Under a router's moving table, this part joins four guide blocks, the drive nut's housing and two risers; measured from its centre and the level of the blocks' top faces, the 30 mm square blocks are at x ±293, y ±70 (M4 threads on 21 x 20 mm) and the 40 mm wide housing is at the centre (M4 on 27 x 16 mm). The risers, 54 mm wide, stand at x ±148.5 on level +10, with M6 screws on 20 x 150 mm and 6 mm dowels at y ±40, and two switch dogs on the same level take M4 screws at x 267, y ±62.5 and ±76.5. Work weighs 150 N and must hardly sink, walls stand 620 mm apart, 15 mm is free below the blocks' faces except along the rails and the screw, and 120 are made a year.

Stiffness decides here, not strength. The risers stand 144.5 mm inboard of the blocks, so the plate bends between them. As a plain 180 mm wide strip of aluminium under 150 N, 10 mm of thickness would sink 75 x 144.5² x (3 x 586 − 4 x 144.5) / (6 x 69,000 x 15,000) = 0.30 mm at the risers. At 20 mm throughout it would be an eighth of that, 0.04 mm; seats and windows add to this, and the table on the risers stiffens the middle again.

The extra 10 mm hangs below the blocks' faces, where there is room. A seat 44 mm wide for the housing and one 33 mm wide at each end for the blocks are milled through it, and leave 10 mm there. The M4 heads are sunk 4.2 mm.

Two windows of 70 x 130 mm, between the risers, save about 1 kg of moving mass. The plate is 618 mm wide, 1 mm clear of each wall. It is milled 6061-T6: windows and holes from above, then the seats from below.

The model, in CadQuery:

```python
"""Cross plate. Joins the Y blocks, the nut and the risers under the covers"""

import math
import cadquery as cq

BOTH = (1, -1)
PITCH = {2: 0.4, 2.5: 0.45, 3: 0.5, 4: 0.7, 5: 0.8, 6: 1, 8: 1.25}
CORE = {2: 1.6, 2.5: 2.05, 3: 2.5, 4: 3.3, 5: 4.2, 6: 5, 8: 6.8}
CLEAR = {2: 2.4, 2.5: 2.9, 3: 3.4, 4: 4.5, 5: 5.5, 6: 6.6, 8: 9}
COUNTERBORE = {2.5: 5, 3: 6.5, 4: 7.5, 5: 9.5, 6: 11, 8: 14}
DOWEL_D, DOWEL_L, PRESS = 6, 16, 5.98  # ISO 2338 dowels and their reamers
LEAD_IN, REAM_STOCK = 0.5, 0.15
BLOCK_W = 30
BLOCK_HOLES = (21, 20)
HOUSING_W = 40
HOUSING_HOLES = (27, 16)
BASE_W = 660
WALL = 20
INNER_X = BASE_W / 2 - WALL
BEARER_W = 34
Y_RAIL_X = INNER_X - BEARER_W / 2
RISER_X = 148.5
CROSS_W = 618
CROSS_D = 180
CROSS_T = 10
Y_BLOCK_Y = 70
CROSS_BELLY, CROSS_SEAT = 10, (HOUSING_W + 4, CROSS_D + 40)  # the plate is this much thicker between the seats of the blocks and the nut
CROSS_SEATS = [(s * (Y_RAIL_X - BLOCK_W / 2 - 2 + CROSS_SEAT[0] / 2), 0) for s in (-1, 0, 1)]
CROSS_WINDOWS, CROSS_WINDOW = [(s * 73, 0) for s in BOTH], (70, 130, 12)  # only between the risers, where the table stiffens the plate
RISER_FLOOR = 10
RISER_SCREWS = (20, 150)
RISER_DOWEL_Y = 40
DOG_L = 41
DOG_T = 4.5
DOG_SLOT_Y = 36
DOG_SCREWS = 14
Y_DOG_X = INNER_X - 7
Y_DOG_Y = (CROSS_D - DOG_L) / 2


def grid(across, along, centres=((0, 0),)):
    return [(a + i * across / 2, b + j * along / 2) for a, b in centres for i in BOTH for j in BOTH]


def mirrored(points):
    return [(s * a, b) for s in BOTH for a, b in points]


def thread_steps(m, grip):
    """Core diameter, thread diameter, thread depth and core depth for screws that go in by grip."""
    thread = math.ceil(2 * (grip + 1.5 * PITCH[m])) / 2
    return CORE[m], m, thread, thread + 2 * PITCH[m]


Y_BLOCKS = mirrored([(Y_RAIL_X, s * Y_BLOCK_Y) for s in BOTH])
CROSS_SCREWS = grid(*BLOCK_HOLES, Y_BLOCKS) + grid(*HOUSING_HOLES)
CROSS_SINK = 4.2
RISERS = mirrored([(RISER_X, 0)])
Y_DOG_SCREWS = [(Y_DOG_X - DOG_SLOT_Y, e * Y_DOG_Y + s * DOG_SCREWS / 2) for e in BOTH for s in BOTH]
RISER_DOWELS = grid(2 * RISER_X, 2 * RISER_DOWEL_Y)

bottom = cq.Workplane("XY", origin=(0, 0, -CROSS_BELLY))
seats = bottom.pushPoints(CROSS_SEATS).box(*CROSS_SEAT, CROSS_BELLY, centered=(True, True, False))
windows = (
    bottom.pushPoints(CROSS_WINDOWS)
    .box(*CROSS_WINDOW[:2], CROSS_T + CROSS_BELLY, centered=(True, True, False))
    .edges("|Z")
    .fillet(CROSS_WINDOW[2])
)

result = (
    bottom.box(CROSS_W, CROSS_D, CROSS_T + CROSS_BELLY, centered=(True, True, False))
    .cut(seats)
    .cut(windows)
    .faces(">Z")
    .workplane(origin=(0, 0, CROSS_T))
    .pushPoints(CROSS_SCREWS)
    .cboreHole(CLEAR[4], COUNTERBORE[4], CROSS_SINK, CROSS_T)
    .pushPoints(grid(*RISER_SCREWS, RISERS))
    .cboreHole(*thread_steps(6, 20 - RISER_FLOOR))
    .pushPoints(Y_DOG_SCREWS)
    .cboreHole(*thread_steps(4, 12 - DOG_T))
    .pushPoints(RISER_DOWELS)
    .cskHole(PRESS, PRESS + 2 * LEAD_IN, 90, DOWEL_L / 2)
    .pushPoints(RISER_DOWELS)
    .hole(DOWEL_D - REAM_STOCK, DOWEL_L / 2 + 1)
)
```
